This cover closes the hatch in the top of a small electric aircraft and lets in its cooling air. Measure along the flat deck from the nose. The opening is 54 mm wide, round at the front, and runs from 63 to 193 mm; the deck is 0.7 mm thick at its front edge. At 204 mm, 35 mm to each side, the deck has round recesses 8.6 mm across and 1.5 mm deep, each with a 6 × 2 mm magnet flush in its bottom. A screw head 10 mm across and 5 mm high stands at 206 mm on the centre line. The battery's leads arch up through the opening near 93 mm, to 8 mm above the deck. Ahead of the opening a bead 1.1 mm high curves across the deck and back along both sides of the cover; on the centre line its rear edge lies at 60.6 mm. A finned speed controller lies below the front of the opening, its top 9 mm under the deck and its fins ending at 71 mm, and needs air turned down onto it. The cover comes off by hand before every flight, and sees wind of up to 25 m/s. We need 60 a year.

The cover must seal nothing, but it has to catch air, come off without a tool and find its place again. I make it 154 mm long and 95 mm wide at the rear, so it laps the opening all round, and 10 mm high, falling to 8 mm at the rear, which clears the battery's leads by just under 1 mm and still clears the screw head. Sintered PA12 gives a 0.8 mm shell with everything inside it in one piece and no mould.

The front edge is cut away to leave a 2.5 mm slit, of which 1.4 mm stands above the bead. A baffle at 73 mm, just behind the fins, closes the space behind the slit and drops 7 mm below the deck, so the air turns down and the baffle stays above the controller. A 3 mm wide tongue hooks 2.9 mm under the opening's front edge. At the rear, two 8 mm posts hold the other magnets and sink 1.5 mm into the recesses, so they locate the cover and the magnets only hold it down.

The part in CadQuery (millimetres):

```python
"""Fairing."""

import math
import cadquery as cq

FAIRING_FRONT = 61
FAIRING_REAR = 215
FAIRING_R = 32
FAIRING_W = 95
FAIRING_H = 10
FAIRING_REAR_H = 8
FAIRING_EDGE = 14
INLET_H = 2.5  # the slit under the fairing's front, which takes in the cooling air
BAFFLE_Y, BAFFLE_DROP, BAFFLE_HALF = 73, 7, 20  # turns that air down onto the speed controller
WALL = 0.7  # of the deck, under which the tongue hooks
STOUT_WALL = 0.8  # of the fairing itself
GLUE = 0.2  # on the diameter of bonded seats
SLIP = 0.6  # between the opening's front edge and the tongue's root
HATCH_FRONT = 63
TONGUE_W = 3
MAGNETS = [(side * 35, 204) for side in (1, -1)]
MAGNET = (6, 2)
MAGNET_SINK = 1.5  # the fairing's magnet posts are its locating pegs
TALL = 60  # reaches past the thickest section


def box(x0, x1, y0, y1, z0, z1):
    return cq.Workplane(origin=(x0, y0, z0)).box(x1 - x0, y1 - y0, z1 - z0, centered=False)


def fairing_corners(inset, end):
    """Where the fairing's side leaves its round front, and where it reaches y = end."""
    centre, length = FAIRING_FRONT + FAIRING_R, FAIRING_REAR - FAIRING_FRONT - FAIRING_R
    flare = math.atan2(FAIRING_W / 2, length) - math.asin(FAIRING_R / math.hypot(FAIRING_W / 2, length))
    x, y = (FAIRING_R - inset) * math.cos(flare), centre - (FAIRING_R - inset) * math.sin(flare)
    return (x, y), (x + (end - y) * math.tan(flare), end)


def fairing_body(inset=0):
    """Lofted upward through a quarter ellipse; the sections fan out so that the top sinks toward the rear."""
    length = FAIRING_REAR - FAIRING_FRONT - FAIRING_EDGE
    reach = length * FAIRING_H / (FAIRING_H - FAIRING_REAR_H)
    fan = FAIRING_FRONT + FAIRING_EDGE + reach
    sections = []
    for turn in map(math.radians, (-5 if inset else 0, 18, 36, 54, 72, 90)):
        step = inset + (FAIRING_EDGE - inset) * (1 - math.cos(turn))
        (x0, y0), (x1, y1) = fairing_corners(step, FAIRING_REAR + 2)
        section = (
            cq.Workplane()
            .moveTo(-x0, y0)
            .threePointArc((0, FAIRING_FRONT + step), (x0, y0))
            .lineTo(x1, y1)
            .lineTo(-x1, y1)
            .close()
            .rotate((0, fan, 0), (1, fan, 0), -math.degrees(FAIRING_H * math.sin(turn) / reach))
            .translate((0, 0, -inset * math.sin(turn)))
        )
        sections.append(section.val())
    body = cq.Workplane(obj=cq.Solid.makeLoft(sections))
    return body.cut(box(-FAIRING_W, FAIRING_W, FAIRING_REAR - inset, FAIRING_REAR + 20, -TALL, TALL))


root, under = HATCH_FRONT + SLIP, -WALL - 0.3
room = (
    fairing_body(STOUT_WALL)
    .cut(cq.Workplane().pushPoints(MAGNETS).circle(MAGNET[0] / 2 + 1).extrude(TALL / 2, both=True))
    .cut(box(-FAIRING_W, FAIRING_W, BAFFLE_Y, BAFFLE_Y + STOUT_WALL, -2, TALL))
    .cut(box(-TONGUE_W / 2, TONGUE_W / 2, root, BAFFLE_Y, -2, TALL))
)

# the tongue, with a lead-in at its tip
tip = [(root - 2.5, under), (root - 3.5, under - 0.5), (root - 3.5, under - 1.8)]
tongue = (
    cq.Workplane("YZ")
    .polyline([(root, INLET_H), (root, under), *tip, (BAFFLE_Y, under - 1.8), (BAFFLE_Y, INLET_H)])
    .close()
    .extrude(TONGUE_W / 2, both=True)
)

posts = cq.Workplane().pushPoints(MAGNETS).circle(MAGNET[0] / 2 + 1).extrude(-MAGNET_SINK)
seats = (
    cq.Workplane(origin=(0, 0, -MAGNET_SINK))
    .pushPoints(MAGNETS)
    .circle((MAGNET[0] + GLUE) / 2)
    .extrude(MAGNET[1])
)

fairing = (
    fairing_body()
    .cut(room)
    .cut(box(-FAIRING_W, FAIRING_W, 0, BAFFLE_Y, -1, INLET_H))
    .union(box(-BAFFLE_HALF, BAFFLE_HALF, BAFFLE_Y, BAFFLE_Y + STOUT_WALL, -BAFFLE_DROP, 0))
    .union(tongue)
    .union(posts)
    .cut(seats)
)

result = fairing
```
